- Drive shaft for the belt that moves a camera carriage sideways on an outdoor robot.
- Measured from the middle of a 40 mm wide block: a 20 mm wide pulley sits in the centre, with a 12 mm bore and a 4 mm keyway.
- Ball bearings, 12 mm bore and 6 mm wide, lie flush with both sides of the block. Loose spacers fill the room to the pulley.
- The bearings' outer rings slide in their seats, so the shaft itself must keep everything from wandering.
- On one side a clamp coupling, 12 mm bore, grips from 23.5 to 36.5 mm.
- Torque up to 3 N·m; belt load on the pulley up to 370 N.
- Damp, dusty air. 20 a year.

All the bores are 12 mm, so the shaft is one plain diameter, turned from 304 stainless bar against the damp. It is 12.01 mm, for a light press in the bearings.

Two circlip grooves, 11.5 mm in diameter and 1.1 mm wide, start exactly at the block's faces, 20 mm from the middle. The clips hold bearings, spacers and pulley as one stack, so no shoulder is needed and everything threads on from the ends.

The driven end runs to 36 mm and nearly fills the coupling's hub. The other stops at 24 mm, just past its clip, for a length of 60 mm.

A keyseat 16 mm long and 2.5 mm deep lies under the pulley. At 3 N·m the key carries 500 N on 12 × 1.5 mm, or 28 MPa. Belt bending between the bearings is 370 × 34 / 4 = 3.1 N·m, about 24 MPa at the keyseat. The standard bores set the diameter, not strength.

The part in CadQuery (millimetres):

```python
"""Slide shaft."""

import cadquery as cq

FIT, SEAT = 0.02, 0.01  # interference of the key in its seat, and of the shaft in the ball bearings' inner rings
SECTION = 40
SHAFT_D = 12
SHAFT_KEY, SHAFT_KEY_L = (4, 4, 2.5), 16  # DIN 6885
CLIP_GROOVE_D, CLIP_GROOVE_W = 11.5, 1.1  # DIN 471
SLIDE_SHAFT = (-36, 24)


def turned(profile):
    """Revolves a list of (radius, z) about z."""
    return cq.Workplane("XZ").polyline(profile).close().revolve(360, (0, 0, 0), (0, 1, 0))


def keyseat(shaft_d, key, middle, length):
    """A milled seat on the +x side of a shaft along z."""
    return (
        cq.Workplane("YZ")
        .workplane(offset=shaft_d / 2 - key[2])
        .center(0, middle)
        .slot2D(length, key[0] - FIT, 90)  # P9
        .extrude(key[2] + 1)
    )


ends = SLIDE_SHAFT
keys = (0,)

r, (low, high) = (SHAFT_D + SEAT) / 2, ends
shaft = turned([(0, low), (r - 0.5, low), (r, low + 0.5), (r, high - 0.5), (r - 0.5, high), (0, high)])
for k in (-1, 1):
    near, far = k * SECTION / 2, k * (SECTION / 2 + CLIP_GROOVE_W)
    shaft = shaft.cut(turned([(CLIP_GROOVE_D / 2, near), (SHAFT_D, near), (SHAFT_D, far), (CLIP_GROOVE_D / 2, far)]))
for middle in keys:
    shaft = shaft.cut(keyseat(SHAFT_D, SHAFT_KEY, middle, SHAFT_KEY_L))

result = shaft
```
